On top of a small toy quadcopter, a cover closes the electronics pod and clamps the foam wing to the frame below. Design that cover. Datum: floor under the centre, z up, nose to -y, in mm.

- Wing: soft foam, top at z 26, with an opening 24 wide along y that the cover must straddle.
- Front and rear duct rings: 41.5 across outside, centred at (0, ±43.5). Where they face the pod they stand above the wing, up to z 30 in the middle and down to z 26 at x ±17. They are the only things that can locate the cover.
- Light panel: 22.4 x 42.2, 0.9 thick, corner radius 2.5, top face at z 30. Four screws pull it down, and the cover must pass that pull on to the wing.
- Bosses and lamps pass through just under the panel, within 20.4 x 39.
- Indoor use, with knocks from crashes.
- 200,000 a year.

The panel pulls down in the middle and the foam pushes back at the sides, so the cover is a shallow arched shell. It is injection moulded in polypropylene with a 0.75 mm wall, and its sides curve down at a 5.4 mm radius.

Its lower edges stand about 34 mm apart, well outside the 24 mm opening, and end at z 25.75. That is 0.25 mm into the foam, so the joint closes even if the wing's thickness varies a little.

The panel drops into a seat with 0.1 mm of play a side and lies flush. Under it a ledge frames a window of 20.6 x 39.6 mm, which lets bosses and lamps through and leaves 0.9 mm of bearing along the sides and 1.3 mm at the ends.

Both ends are hollowed to follow the duct rings with 0.1 mm of play at the lower edge. That fixes the cover lengthwise and sideways without any pins.

The part in FreeCAD (millimetres):

```python
"""Canopy. The light panel draws it down on the wing, which it clamps to the frame."""

import math
import FreeCAD as App
import Part
from FreeCAD import Vector

ROTOR_Y = 43.5
Z_FRAME = 18
Z_DECK = 26
Z_HUMP = 30
DRAFT, FOAM_DRAFT = 0.7, 2
PLAY = 0.1
HUMP_FLAT, HUMP_R = 23.6, 5.4
CANOPY_L, SHELL, CANOPY_SQUEEZE = 61, 0.75, 0.25  # its edges press this far into the foam
WINDOW_W, WINDOW_L, WINDOW_R = 20.6, 39.6, 1.5
DUCT_D, RING_WALL = 40, 0.85
PANEL_W, PANEL_L, PANEL_T, PANEL_R = 22.4, 42.2, 0.9, 2.5


def lean(height, angle=DRAFT):
    return height * math.tan(math.radians(angle))


def hump(wall=0):
    """The pod's back, or the room under a shell of this wall."""
    r = HUMP_R - wall
    x, y, z = HUMP_FLAT / 2, -CANOPY_L / 2, Z_HUMP - HUMP_R
    low = math.asin((Z_DECK - CANOPY_SQUEEZE - z) / r)
    mid = (low + math.pi / 2) / 2

    def point(side, angle):
        return Vector(side * (x + r * math.cos(angle)), y, z + r * math.sin(angle))

    top_right, top_left = Vector(x, y, z + r), Vector(-x, y, z + r)
    profile = Part.Wire([
        Part.makeLine(point(-1, low), point(1, low)),
        Part.Arc(point(1, low), point(1, mid), top_right).toShape(),
        Part.makeLine(top_right, top_left),
        Part.Arc(top_left, point(-1, mid), point(-1, low)).toShape(),
    ])
    return Part.Face(profile).extrude(Vector(0, CANOPY_L, 0))


def rounded_rectangle(width, length, r, z):
    x, y = width / 2 - r, length / 2 - r
    centres = [(x, y), (-x, y), (-x, -y), (x, -y)]
    arcs = [
        Part.makeCircle(r, Vector(cx, cy, z), Vector(0, 0, 1), 90 * i, 90 * (i + 1))
        for i, (cx, cy) in enumerate(centres)
    ]
    edges = []
    for arc, following in zip(arcs, arcs[1:] + arcs[:1]):
        edges += [arc, Part.makeLine(arc.Vertexes[-1].Point, following.Vertexes[0].Point)]
    return Part.Wire(edges)


def tapered_block(width, length, r, z, height, taper):
    """A rounded block from z, which narrows by the taper on its way."""
    inset = lean(abs(height), taper)
    start = rounded_rectangle(width, length, r, z)
    end = rounded_rectangle(width - 2 * inset, length - 2 * inset, r - inset, z + height)
    return Part.makeLoft([start, end], True, True)


def ring_r(z):
    """A duct ring's outside."""
    return DUCT_D / 2 + RING_WALL - lean(z - Z_FRAME)


seat, foot = Z_HUMP - PANEL_T, Z_DECK - CANOPY_SQUEEZE
canopy = hump().cut(hump(SHELL))

# ledge, seat and window for the light panel
ledge = tapered_block(
    PANEL_W + 2 * (PLAY + SHELL), PANEL_L + 2 * (PLAY + SHELL), PANEL_R + PLAY + SHELL,
    Z_HUMP - SHELL / 2, -PANEL_T - SHELL / 2, DRAFT,
)
canopy = canopy.fuse(ledge).removeSplitter()
pocket = tapered_block(
    PANEL_W + 2 * PLAY, PANEL_L + 2 * PLAY, PANEL_R + PLAY, seat, PANEL_T, -FOAM_DRAFT
)
canopy = canopy.cut(pocket)
window = Part.Face(rounded_rectangle(WINDOW_W, WINDOW_L, WINDOW_R, seat))
canopy = canopy.cut(window.extrude(Vector(0, 0, -SHELL)))

# its ends lie against the front and rear rings, which locate it
for y in (ROTOR_Y, -ROTOR_Y):
    ring = Part.makeCone(
        ring_r(foot) + PLAY, ring_r(foot) + PLAY + lean(Z_HUMP - foot), Z_HUMP - foot, Vector(0, y, foot)
    )
    canopy = canopy.cut(ring)

result = canopy.removeSplitter()
Part.show(result)
```
